This part joins a vacuum gripper to a robot's last axis. The robot's face is the datum: 160 mm across, with a recess of 80 mm H7, 8 deep, six M10 threads on a 125 mm circle starting at 30°, and a 10 mm dowel on the same circle at 0°, standing 10 mm proud. The gripper's neck, an aluminium tube 80 mm outside and 60 inside, begins 20 mm from that face. Gripper and panel weigh 32 kg together, and the axis can twist the joint with 1,150 N m at peak; the gripper has to go back in the same position after service. Quantity: 12 a year.

Weight at the end of an arm costs payload, and the neck is aluminium, so the flange is 6061-T6 and can be welded to it. It is round, hence turned, with the holes and one slot added afterwards.

A spigot of 79.95 mm, 5 high, centres it in the recess. The dowel only sets the angle: it enters a slot 10.02 mm wide that runs radially, so it cannot fight the spigot. The slot is 11 mm deep in a 14 mm rim.

Friction carries the twist. At a coefficient of 0.2 the peak asks 1,150 / (6 × 0.2 × 0.0625) = 15.3 kN of each M10 screw, which is well within its reach. The aluminium under the heads is weaker: welding softens 6061-T6 to a proof strength of about 115 MPa for some 30 mm round the seam, and the heads sit inside that. A bare head, 16 mm across on an 11 mm hole, would press with 15,300 / 106 = 144 MPa and sink in. So each screw needs a steel washer 20 mm across: drawn to 22 kN, 1.4 times the need, it presses with 22,000 / 219 = 100 MPa.

A boss 100 mm across and 6 high brings the weld up to the neck, with 10 mm of land around the tube. It stays 4.5 mm clear of the screw heads and 2.5 mm clear of their washers.

The part in FreeCAD (millimetres):

```python
"""Tool flange."""

import math
import FreeCAD as App
import Part
from FreeCAD import Vector

CLEAR = {3: 3.4, 4: 4.5, 5: 5.5, 6: 6.6, 8: 9, 10: 11, 12: 13.5, 16: 17.5, 20: 22}
PLAY = 0.05
EDGE = 0.5
DOWEL_FIT = 0.02  # the slot is so much wider than the dowel
DOWEL_SLOT = 2
DOWEL_L = {10: 20, 16: 40}
J6_REDUCER = {
    "out_pcd": 125,
    "out_screw": 10,
    "out_angles": tuple(range(30, 360, 60)),
    "pilot": 80,
    "dowel": 10,
    "dowel_pcd": 125,
}
ISO_FLANGE = (160, 8)  # ISO 9409-1-125-6-M10: rim 160 h8, recess 80 H7, dowel hole 10 H7


def disc(d, start, end, x=0, y=0):
    return Part.makeCylinder(d / 2, end - start, Vector(x, y, start))


def dowel_slot(x, d):
    """It lies along x, and takes half of a dowel closely between its flanks."""
    r = (d + DOWEL_FIT) / 2
    x0, x1 = x - DOWEL_SLOT / 2, x + DOWEL_SLOT / 2
    outline = Part.Wire([
        Part.LineSegment(Vector(x0, -r, 0), Vector(x1, -r, 0)).toShape(),
        Part.Arc(Vector(x1, -r, 0), Vector(x1 + r, 0, 0), Vector(x1, r, 0)).toShape(),
        Part.LineSegment(Vector(x1, r, 0), Vector(x0, r, 0)).toShape(),
        Part.Arc(Vector(x0, r, 0), Vector(x0 - r, 0, 0), Vector(x0, -r, 0)).toShape(),
    ])
    return Part.Face(outline).extrude(Vector(0, 0, DOWEL_L[d] / 2 + 1))


def carrier_holes(unit, d, start, end):
    r = unit["out_pcd"] / 2
    return [
        disc(d, start, end, r * math.cos(math.radians(angle)), r * math.sin(math.radians(angle)))
        for angle in unit["out_angles"]
    ]


flange = disc(J6_REDUCER["pilot"] - PLAY, -5, 0)
flange = flange.multiFuse([disc(ISO_FLANGE[0], 0, 14), disc(100, 14, 20)])
flange = flange.cut(disc(22, -5, 20)).removeSplitter()

# lead-in chamfers at both ends, outside and in the bore
ends = [
    e for e in flange.Edges
    if isinstance(e.Curve, Part.Circle)
    and (abs(e.CenterOfMass.z + 5) < 1e-4 or abs(e.CenterOfMass.z - 20) < 1e-4)
]
flange = flange.makeChamfer(EDGE, ends)

for hole in carrier_holes(J6_REDUCER, CLEAR[J6_REDUCER["out_screw"]], 0, 14):
    flange = flange.cut(hole)

# for the dowel in the robot's face, cut into the face that seats on it
flange = flange.cut(dowel_slot(J6_REDUCER["dowel_pcd"] / 2, J6_REDUCER["dowel"]))

result = flange
Part.show(result)
```
